This is the motor's half of a split gearbox, for 5 rovers a year. Datum: the parting plane (y 0) and the output shaft (z 0), x across.

Shafts lie at z 0, 24.15 (idler, held by the other half; the 6.8 mm head of its pin reaches y 1), 37.8 and 56.55 (motor). Gears 32.2 and 18.9 mm across turn at the first two, in the other half. At z 37.8 a 32 mm gear and its clutch need room to y 18. Bearings 5 x 11 x 5 start at y 11 (z 0) and y 18 (z 37.8). A joint on the output shaft begins at y 18.5. The motor's face is at y 25: 12.9 mm pilot, M3 screws at x ±12.5 coming through from the other half. That half's own M3 screws are at x ±14.5, z -14.5 and 65.5. Frame plates stand 38 mm apart, with M3 holes at y 14.5, z -8 and 14. A pin must reach the clutch nut at y 3.9 from the side. Output is 4 N m; grease in, grit out.

Shaft centres decide how the gears mesh, so this half's three shaft bores are cut in one block of 6061-T6, milled and then anodised. The bearing seats and dowel holes are masked for that: a coat 0.01 mm thick would narrow them by about 0.01 mm and double the bearings' interference. Two 2.5 mm dowels at x ±15, z 19 line it up with the other half.

The block is 38 mm wide and fills the space between the frame plates, which screw straight into its flanks. A 33 mm gear room leaves walls of 2.5 mm. The clutch needs a case 25 mm deep, but the output joint begins at 18.5. So the back is stepped: 25 mm deep above z 18, and 18 below.

Each bearing seat is 10.99 mm and 5 deep. Behind it an 8 mm hole goes right through, so that an anvil can back the inner ring while a shaft is pressed in. The sealed bearing then closes the hole.

The motor centres in a 13 mm bore. A 5 mm port in one flank, at the height of the clutch nut, takes the pin. It opens into the gear room, so a push-in rubber plug closes it at all other times.

The model, in build123d:

```python
"""Gearbox case."""

import math
from build123d import *

PITCH = {2: 0.4, 2.5: 0.45, 3: 0.5, 4: 0.7, 5: 0.8, 6: 1, 6.35: 1.27}
M3_CLEAR = 3.4
SIDE_THREAD = 6
DOWEL_TIGHT = 2.48
DOWEL_FREE = 2.52
SEAT = {685: 10.99, 686: 12.99, 626: 18.99, 688: 15.99, 6800: 18.99}       # N7 seats for ball bearings 5 x 11, 6 x 13, 6 x 19, 8 x 16 and 10 x 19
FRAME_IN = 19
FIRST = dict(module=0.5, pinion=13, wheel=62)
SECOND = dict(module=0.7, pinion=14, idler=25, wheel=44)        # 15 : 1 in the box, 45 : 1 to the wheels; the idler lifts the clutch's shaft, so that a brake on its other end, outside the other half, clears the shaft that drives an axle
IDLER_Z = SECOND["module"] * (SECOND["idler"] + SECOND["wheel"]) / 2
LAY_Z = IDLER_Z + SECOND["module"] * (SECOND["pinion"] + SECOND["idler"]) / 2
MOTOR_Z = LAY_Z + FIRST["module"] * (FIRST["pinion"] + FIRST["wheel"]) / 2
BOX_HALF, BOX_ROOM, BOX_ROOM_D, IDLER_ROOM_D, BOX_LOW, BOX_HIGH = 18, 11, 33, 22, -19, 70
BOX_STEP, BOX_STEP_Z = 7, 18           # the case is deeper round the slipper clutch
MOTOR_FACE = BOX_HALF + BOX_STEP
BOX_SCREWS = [(x, z) for x in (-14.5, 14.5) for z in (BOX_LOW + 4.5, BOX_HIGH - 4.5)]
BOX_DOWELS = [(-15, 19), (15, 19)]
BOX_SIDE_Y = 14.5
BOX_SIDE_Z = (-8, 14)
BOX_SHAFT_HOLE = 8
MOTOR_SCREW = 12.5
LINING_T = 1
SLIP_PLATE_T = 1.5
SLIP_STACK = 3.5
SLIP_NUT_H = 5.2
SLIP_PORT_D = 5
X, Y, Z = Vector(1, 0, 0), Vector(0, 1, 0), Vector(0, 0, 1)
UP = (Align.CENTER, Align.CENTER, Align.MIN)


def at(point, z=Z, x=None):
    """A place: its origin, its z axis and, if it matters, its x axis."""
    z = Vector(z).normalized()
    x = Vector(x) if x is not None else (Y if abs(z.X) > 0.9 else X)
    return Location(Plane(origin=point, x_dir=x - z * x.dot(z), z_dir=z))


def chamfered(profile):
    """A turned section from corners (radius, z) or (radius, z, chamfer)."""
    points = []
    for before, corner, after in zip([profile[-1], *profile], profile, [*profile[1:], profile[0]]):
        if len(corner) == 2:
            points.append(corner)
            continue
        for other in (before, after):
            share = corner[2] / math.dist(other[:2], corner[:2])
            points.append(tuple(c + (o - c) * share for c, o in zip(corner[:2], other)))
    return points


def turn(profile, place=Location(), mode=Mode.ADD):
    """Revolves a section about the z axis of a place."""
    plane = Plane(place)
    with BuildSketch(Plane(plane.origin, plane.x_dir, -plane.y_dir), mode=Mode.PRIVATE) as section:
        Polygon(*chamfered(profile), align=None)
    revolve(section.sketch, Axis(plane.origin, plane.z_dir), mode=mode)


def rod(point, way, d, length, mode=Mode.ADD):
    with Locations(at(point, way)):
        Cylinder(d / 2, length, align=UP, mode=mode)


def hole(point, way, d, depth):
    rod(point, way, d, depth, Mode.SUBTRACT)


def drilled(point, way, d, depth):
    """A blind hole that ends in the drill's point."""
    turn([(0, 0), (d / 2, 0), (d / 2, depth), (0, depth + 0.3 * d)], at(point, way), Mode.SUBTRACT)


def tapped(point, way, d, depth):
    """A blind thread, with the core hole two pitches deeper."""
    hole(point, way, d, depth)
    drilled(point, way, d - PITCH[d], depth + 2 * PITCH[d])


def seat(point, way, d, depth, lead=0.3):
    """A bearing or spigot seat with its lead-in."""
    turn([(0, 0), (d / 2 + lead, 0), (d / 2, lead), (d / 2, depth), (0, depth)], at(point, way), Mode.SUBTRACT)


def block(x, y, z, radius=0, along=Axis.Z, mode=Mode.ADD):
    """A block between pairs of coordinates, with the edges along one axis rounded."""
    with BuildPart(mode=Mode.PRIVATE) as solid:
        with Locations((sum(x) / 2, sum(y) / 2, sum(z) / 2)):
            Box(abs(x[1] - x[0]), abs(y[1] - y[0]), abs(z[1] - z[0]))
        if radius:
            fillet(solid.edges().filter_by(along) if along else solid.edges(), radius)
    add(solid.part, mode=mode)


def gear_room(*circles):
    """The room round some of the gears; each is (its height, the room's diameter)."""
    with BuildSketch(Plane.XZ, mode=Mode.PRIVATE) as room:
        for z, d in circles:
            with Locations((0, z)):
                Circle(d / 2)
    return room.sketch


def gearbox_half(s):
    """The half on the side s of the parting y = 0."""
    deeper = BOX_STEP * (s > 0)
    block((-FRAME_IN, FRAME_IN), (0, (BOX_HALF + deeper) * s), (BOX_LOW, BOX_HIGH), 4.5, Axis.Y)
    extrude(gear_room((0, BOX_ROOM_D), (IDLER_Z, IDLER_ROOM_D)), BOX_ROOM, dir=Y * s, mode=Mode.SUBTRACT)
    extrude(gear_room((LAY_Z, BOX_ROOM_D), (MOTOR_Z, 16)), BOX_ROOM + deeper, dir=Y * s, mode=Mode.SUBTRACT)
    for y, z in ((BOX_ROOM, 0), (BOX_ROOM + deeper, LAY_Z)):
        seat((0, y * s, z), Y * s, SEAT[685], 5)
        hole((0, 0, z), Y * s, BOX_SHAFT_HOLE, MOTOR_FACE)       # an anvil backs the inner ring through it; the sealed bearing closes it
    for x, z in BOX_DOWELS:
        drilled((x, 0, z), Y * s, DOWEL_TIGHT if s > 0 else DOWEL_FREE, 6)
    for x in (-1, 1):
        hole((MOTOR_SCREW * x, 0, MOTOR_Z), Y * s, M3_CLEAR, MOTOR_FACE)
        for z in BOX_SIDE_Z:
            tapped((FRAME_IN * x, BOX_SIDE_Y * s, z), X * -x, 3, SIDE_THREAD)


SPUR_WEB = (12.5, 15)
SLIP_PLATE_Z = SPUR_WEB[0] - LINING_T - SLIP_PLATE_T
SLIP_NUT_Z = SLIP_PLATE_Z - SLIP_STACK - SLIP_NUT_H       # 1.3 of free thread lies behind it, so it backs right off the springs
SLIP_PORT = (FRAME_IN, SLIP_NUT_Z + SLIP_NUT_H / 2, LAY_Z)

with BuildPart() as case:
    gearbox_half(1)
    block((-FRAME_IN, FRAME_IN), (BOX_HALF, MOTOR_FACE), (BOX_LOW, BOX_STEP_Z), mode=Mode.SUBTRACT)
    seat((0, MOTOR_FACE, MOTOR_Z), -Y, 13, MOTOR_FACE, 0.3)
    hole(SLIP_PORT, -X, SLIP_PORT_D, 4)
    for x, z in BOX_SCREWS:
        tapped((x, 0, z), Y, 3, 10)

result = case.part
```
